Above a pipetting robot's turning hood, a fixed, see-through piece must continue the white rear cover forward. Datum: the hood's axis; y to the rear, z up.

- Hood: outer radius 366 mm, 524 mm wide. It turns underneath and must never touch.
- White cover behind: 3 mm thick, 538 mm wide. Its outer face follows a 400 mm radius about y = 49.8, z = 8.5 and ends where it slopes at 23.5 degrees. A strap bridges the seam from below.
- Front: a flat steel strip, 30 mm wide and 3 mm thick, slopes at 43 degrees. The middle of its outer face is at y = −236, z = 293. At both ends it is bent down, with a 3 mm inside radius, into arms just outside the 538 mm.
- Sides: flat clear windows are bonded under both ends.
- Someone may rest a hand on the front edge.
- 200 a year.

The rear edge has to run on from the white cover, so the visor takes the same 3 mm thickness and 400 mm outer radius. It follows this curve from a slope of 23.5 to 43 degrees. There it goes over into a flat land 30 mm long, because the steel strip is flat and needs an even bed.

Clear acrylic suits a part that is looked through and bonded to clear windows. The blank is laser-cut and draped hot over a form. It bends in one direction only, so a simple form does, and no mould has to be paid for by 200 pieces a year.

At the land the inner face passes the hood with about 3.5 mm to spare. That leaves room for three thin rubber pads, 6 mm across and 2 mm thick, which catch the edge if a hand presses it down. They are bonded under the land, with their middles 4 mm behind the front edge: one in the middle of the visor, and one 255 mm to either side. The outer two alone would not do: there the windows hold the edge anyway. In the middle, a hand that leans on the edge with 100 N pushes 73 N square to the strip. With its ends held fast, the strip alone (193,000 N/mm², 67.5 mm⁴) sinks 73 × 538³ / (192 × 193,000 × 67.5) = 4.5 mm, about 1 mm more than the gap. The visor helps it, but the arms also give, so without the middle pad the edge could touch the hood. This pad lands on the hood after about 1.5 mm, so that rubber meets it there, and not the visor's edge. The pads are bought and bonded on before the cover is fitted, so the model below leaves them out.

At both ends of the land a notch, 3 mm wide and 30 mm long, makes room for the inside of the strip's bends. Without it the strip would ride up on the corners.

The model, in FreeCAD:

```python
"""Visor."""

import math
import FreeCAD as App
import Part
from FreeCAD import Vector

COVER_HALF, COVER_T, STRIP_T, STRIP_W, STRIP_AT, STRIP_SLOPE = 269, 3, 3, 30, (-236, 293), 43
VISOR_R = 400
SEAM_SLOPE = 23.5


def along(point, angle, distance):
    return point[0] + distance * math.cos(math.radians(angle)), point[1] + distance * math.sin(math.radians(angle))


VISOR_CENTRE = along(along(STRIP_AT, STRIP_SLOPE, STRIP_W / 2), STRIP_SLOPE - 90, STRIP_T + VISOR_R)


def roof(slope, depth):
    """On the visor's curve where it rises at this slope, this far under its outer face."""
    return along(VISOR_CENTRE, 90 + slope, VISOR_R - depth)


def visor_land(distance, depth):
    return along(roof(STRIP_SLOPE, depth), STRIP_SLOPE, -distance)


def at_end(point):
    """A (y, z) point of the profile, at the visor's left end."""
    return Vector(-COVER_HALF, *point)


def line(start, end):
    return Part.LineSegment(at_end(start), at_end(end)).toShape()


def arc(slopes, depth):
    return Part.Arc(*(at_end(roof(a, depth)) for a in slopes)).toShape()


STRIP_PLANE = App.Placement(Vector(0, *STRIP_AT), App.Rotation(Vector(1, 0, 0), STRIP_SLOPE))

profile = Part.Face(Part.Wire([
    arc((SEAM_SLOPE, 33, STRIP_SLOPE), 0),
    line(roof(STRIP_SLOPE, 0), visor_land(STRIP_W, 0)),
    line(visor_land(STRIP_W, 0), visor_land(STRIP_W, COVER_T)),
    line(visor_land(STRIP_W, COVER_T), roof(STRIP_SLOPE, COVER_T)),
    arc((STRIP_SLOPE, 33, SEAM_SLOPE), COVER_T),
    line(roof(SEAM_SLOPE, COVER_T), roof(SEAM_SLOPE, 0)),
]))
visor = profile.extrude(Vector(2 * COVER_HALF, 0, 0))

# room for the strip's bends
for x in (-COVER_HALF, COVER_HALF):
    room = Part.makeBox(2 * STRIP_T, STRIP_W, 10, Vector(x - STRIP_T, -STRIP_W / 2, -10))
    visor = visor.cut(room.transformed(STRIP_PLANE.toMatrix()))

# Three bought rubber pads, 2 thick, are bonded under the front edge, at x = -255, 0 and 255
result = visor
Part.show(result)
```
